An ultrathin solar film lies on an insect's abdomen. This part takes one pole from the film's edge to a raised landing, where a hair-thin lead is attached.

Datum: the part's rear end, on its underside; x runs forward, z up.

- The film's bare gold pad faces down and covers x = 0 to 2 mm, 2.4 mm wide. Conductive adhesive joins it to the part's top.
- Holding tape covers the part as far as x = 2.8 mm; it must stay flat there.
- The landing is centred at x = 11.3, z = 7.7 mm and slopes 7° down toward the front. It takes a conductive tab of 7.2 by 4.6 mm, weighing about 0.01 g, stuck on from above.
- Current: 14 mA.
- The part must give way when brushed, and not lever the film off.
- 50 a year.

Both contacts, the film's pad and the tab, meet this part from above. So one metal face is enough, if the strip never twists. I use copper-clad, gold-flashed PET film, 0.075 mm thick, metal side up, laser cut flat and then bent.

The foot is 2.8 mm long and 2.4 mm wide, to match the tape and the pad. A 69° bend lifts the strip, a 7.3 mm straight gains the height, and a 76° bend back leaves the landing at the 7° slope asked for. Both bends have a 1 mm inside radius, over ten times the thickness, to spare the copper.

The end widens to a paddle of 7.2 by 4.6 mm, so the whole tab sticks to metal. It starts 0.3 mm past the bend and stays flat.

The film is limp enough to yield when brushed, yet it carries the tab: 0.0001 N at 7.5 mm tips the upright by only about 1°.

The part in CadQuery (millimetres):

```python
"""Left contact strip."""

import cadquery as cq

STRIP_W = 2.4
STRIP_T = 0.075
STRIP_R = 1
STRIP_FOOT = 2.8
STRIP_BENDS = {"left": [(69, 7.3), (-76, 7.5)], "right": [(100, 11)]}  # each bend, and the straight after it
TAB_L = 7.2
TAB_W = 4.6
TAB_BORDER = {"left": 0, "right": 0.5}  # each strip ends in a paddle, so much larger than its tab all round


def at(place, *point):
    return (place * cq.Location(point)).toTuple()[0]


def strip_frames(name):
    """Frames on the strip's underside at the start and the end of each straight, x along it."""
    frames = [cq.Location((0, 0, 0)), cq.Location((STRIP_FOOT, 0, 0))]
    for angle, straight in STRIP_BENDS[name]:
        centre = STRIP_R + STRIP_T if angle > 0 else -STRIP_R
        bend = cq.Location((0, 0, centre), (0, 1, 0), -angle) * cq.Location((0, 0, -centre))
        frames.append(frames[-1] * bend)
        frames.append(frames[-1] * cq.Location((straight, 0, 0)))
    return frames


def paddle(name):
    """Length and width of the strip's end, which carries the tab."""
    return TAB_L + 2 * TAB_BORDER[name], TAB_W + 2 * TAB_BORDER[name]


name = "left"

frames = strip_frames(name)
faces = [[(at(f, 0, 0, z)[0], at(f, 0, 0, z)[2]) for f in frames] for z in (0, STRIP_T)]

# out along the underside, back along the top
profile = cq.Workplane("XZ").moveTo(*faces[1][0])
for points in (faces[0], faces[1][::-1]):
    profile = profile.lineTo(*points[0]).lineTo(*points[1])
    for k in range(2, len(points), 2):
        profile = profile.tangentArcPoint(points[k], relative=False).lineTo(*points[k + 1])
strip = profile.close().extrude(STRIP_W / 2, both=True)

length, width = paddle(name)
end = (
    cq.Workplane(cq.Plane(frames[-1]))
    .center(-length, 0)
    .box(length, width, STRIP_T, centered=(False, True, False))
)

result = strip.union(end)
```
